A small mitre gear must drive the hollow input of a strain wave reducer in a robot's wrist. Design the piece that joins them. Distances are from the point where the mitre pair's axes meet.
- Gear: 8 mm bore from 9.6 to 19 mm, hub 16 mm across. Its back must rest on something at 19 mm, as this sets the mesh.
- Reducer input: face at 23 mm, 32 mm across, with a 19 mm bore and six M3 threads on a 25.5 mm circle.
- Nothing may reach past the gear's small end, where its mate turns.
- The screws go in from the gear's side, before the gear.
- 3,750 rpm, 0.7 N m at peak, reversing. The gear must run true.
- 300 a year.

Only 4 mm lie between the gear's back and the reducer's face, so the piece is a thin flange with a stub on each side. All three diameters are turned about one axis, which keeps the gear true to the reducer.

The flange is 32 mm across and exactly 4 mm thick: its front face is the gear's stop. Six clearance holes take M3 screws. Their heads stand 2 mm clear of the gear's hub.

Toward the reducer, a spigot 6 mm long fits the 19 mm bore with 0.04 mm of play and centres the part. Toward the gear, the stub is 8.02 mm thick and 9 mm long, and ends just inside the gear's small end. The gear is pressed on, with about 4 kN. The part is already screwed to the reducer by then, so a rod through the hollow input must hold up the spigot's end, or that force goes through the reducer's bearings. The fit holds about 17 N m by friction against the 0.7 needed, so the thin stub needs no keyway. 42CrMo4 keeps it from yielding under the press fit.

CAD program (OpenSCAD, mm):

```openscad
// Flange shaft. The mitre pair's axes meet at z = 84 (UPPER_Z), and z runs from there toward the reducer.

$fn = 96;
eps = 0.01;

CLEAR = 3.4;
SLIP = 0.04;  // a pilot is this much under its bore
TIGHT = 0.04;  // the pressed stub is half this much over the gear's bore
WAVE_BORE = 19;
WAVE_INPUT = [32, 25.5];  // diameter, bolt circle
MITRE_BORE = 8;
MITRE_BACK = 19;
UPPER_Z = 84;  // where the mitre pair's axes meet
FLANGE_INPUT = UPPER_Z + MITRE_BACK + 4;

start = UPPER_Z + 10;
flange = 4;
pilot = 6;
edge = 0.3;  // chamfer on every outer corner

module half_section() {
    stub_r = (MITRE_BORE + TIGHT / 2) / 2;
    flange_r = WAVE_INPUT[0] / 2;
    pilot_r = (WAVE_BORE - SLIP) / 2;
    under = FLANGE_INPUT - flange;
    end = FLANGE_INPUT + pilot;

    polygon([
        [0, start],
        [stub_r - edge, start],
        [stub_r, start + edge],
        [stub_r, under],
        [flange_r - edge, under],
        [flange_r, under + edge],
        [flange_r, FLANGE_INPUT - edge],
        [flange_r - edge, FLANGE_INPUT],
        [pilot_r, FLANGE_INPUT],
        [pilot_r, end - edge],
        [pilot_r - edge, end],
        [0, end]
    ]);
}

module flange_shaft_holes() {
    for (a = [0 : 60 : 300])
        rotate([0, 0, a])
            translate([WAVE_INPUT[1] / 2, 0, FLANGE_INPUT - flange - eps])
                cylinder(d = CLEAR, h = flange + 2 * eps);
}

difference() {
    rotate_extrude() half_section();
    flange_shaft_holes();
}
```
